- Guides one piston of a rodless air cylinder in its oval bore, and keeps the carriage from lifting.
- Bore: end radii 8.5 mm on centres 15.5 mm apart, sized aluminium.
- Lengths run from the end face of the driving yoke. The piston's core is an oval on the same centres, its end radius growing from 5.85 mm at 0 to 6.33 mm at 50 mm, where a shoulder of 6.5 mm stands.
- The piston's lip seal sits on that shoulder and fills the gap to the bore. Only the ring's end backs it, against about 110 N at 0.7 MPa.
- A seal belt, 10 mm wide, crosses the top; it rises from 3.1 mm above the axis near the yoke into the bore's top at 48 mm.
- An 8 mm magnet sticks out of the core's right side at 25 mm, to 14.5 mm from centre.
- Side load about 100 N, at up to 1 m/s, greased.
- 0 to 50 °C, without jamming lengthwise.
- 4,000 needed each year.

Acetal slides well on greased aluminium, and moulding gives the oval, the taper and the belt's ramp in one shot. The inside follows the piston's taper with 0.03 mm of play, which also lets the mould's core draw out.

Two lands, each 13 mm long, stand at the ends, where they resist tilting best. Their 8.42 mm radius leaves 0.08 mm to the bore; between them the ring is relieved to 7.8 mm. It is 49.5 mm long in a 50 mm space. From 20 to 50 °C it grows by about 0.16 mm, so it stays free.

The top is open, 10.8 mm wide, for the first 33 mm, where the belt lies low. Beyond that a ramp leads the belt back up. A 10 mm window clears the magnet. On the other side a flat 0.7 mm deep takes the gate, so its vestige cannot touch the bore.

CAD program (CadQuery, mm):

```python
"""Wear ring. y runs from the yoke's middle, so the yoke's end face is at y = 26; z = 0 is the bore's axis."""

from math import cos, radians, sin, tan
import cadquery as cq

gate_flat = 0.7  # taken off the side on which the ring is gated, as room for the vestige
bore_r = 8.5
bore_flat = 15.5
dip_flat, dip_r, dip_angle = 27, 105, 13
belt_dip = 2 * dip_r * (1 - cos(radians(dip_angle)))
dip_end = dip_flat + 2 * dip_r * sin(radians(dip_angle))
yoke_len = 52
seal_y = 76
core_r = 5.85
core_taper = 0.55
belt_way_w = 10.8
land_r, waist_r, land_len, ring_open_y, ring_play = 8.42, 7.8, 13, 59, 0.03
ring_y = yoke_len / 2 + 0.5  # end play, for the acetal to grow when warm
ring_flat_x, ring_flat_draft = gate_flat - bore_flat / 2 - land_r, 1
magnet_y = 51
magnet_window_x, magnet_window = 12, 10


def across(y):
    """The cross-section at y; it extrudes toward -y."""
    return cq.Workplane("XZ", origin=(0, y, 0))


def oval(y, r):
    """The bore's shape at y, with end radius r."""
    return across(y).slot2D(bore_flat + 2 * r, 2 * r)


def belt_under(y):
    """Height of the belt's underside over the bore's axis, y from the yoke's middle."""
    if y < (dip_flat + dip_end) / 2:
        return bore_r - belt_dip + dip_r - (dip_r**2 - max(y - dip_flat, 0) ** 2) ** 0.5
    return bore_r - dip_r + (dip_r**2 - max(dip_end - y, 0) ** 2) ** 0.5


def belt_way(gap):
    """Side view of the room over the ramp that leads the belt back up into the slit."""
    low, rising, turn, levelling, high = (
        (y, belt_under(y) - gap)
        for y in (dip_flat + i * (dip_end - dip_flat) / 4 for i in range(5))
    )
    return (
        cq.Workplane("YZ")
        .moveTo(*low)
        .threePointArc(rising, turn)
        .threePointArc(levelling, high)
        .lineTo(seal_y, high[1])
        .lineTo(seal_y, 2 * bore_r)
        .lineTo(0, 2 * bore_r)
        .lineTo(0, low[1])
        .close()
    )


def ring_core():
    """The wear ring's inside: the piston's taper, with play."""
    r = core_r + ring_play
    return (
        cq.Workplane("ZX", origin=(0, yoke_len / 2, 0))
        .slot2D(bore_flat + 2 * r, 2 * r, 90)
        .extrude(seal_y - yoke_len / 2, taper=-core_taper)
    )


ring = oval(seal_y, waist_r).extrude(seal_y - ring_y)
for y in (ring_y + land_len, seal_y):
    ring = ring.union(oval(y, land_r).extrude(land_len).faces("|Y").edges().chamfer(0.5))

# Flat for the gate, drafted both ways from the parting; the lands bear above and below it
lean = land_r * tan(radians(ring_flat_draft))
ring = ring.cut(
    across(seal_y)
    .polyline([
        (ring_flat_x + lean, -land_r),
        (ring_flat_x, 0),
        (ring_flat_x + lean, land_r),
        (ring_flat_x - land_r, 0),
    ])
    .close()
    .extrude(seal_y)
)
ring = ring.cut(ring_core())

# Ramp that lays the belt back into the slit
ring = ring.cut(belt_way(0.15).extrude(belt_way_w / 2, both=True))
ring = ring.cut(
    cq.Workplane("XY").box(belt_way_w, 2 * ring_open_y, bore_r, centered=(True, True, False))
)
ring = ring.cut(
    cq.Workplane("XY")
    .box(bore_r, magnet_window, 2 * bore_r, centered=(False, True, True))
    .translate((magnet_window_x, magnet_y, 0))
)

result = ring
```
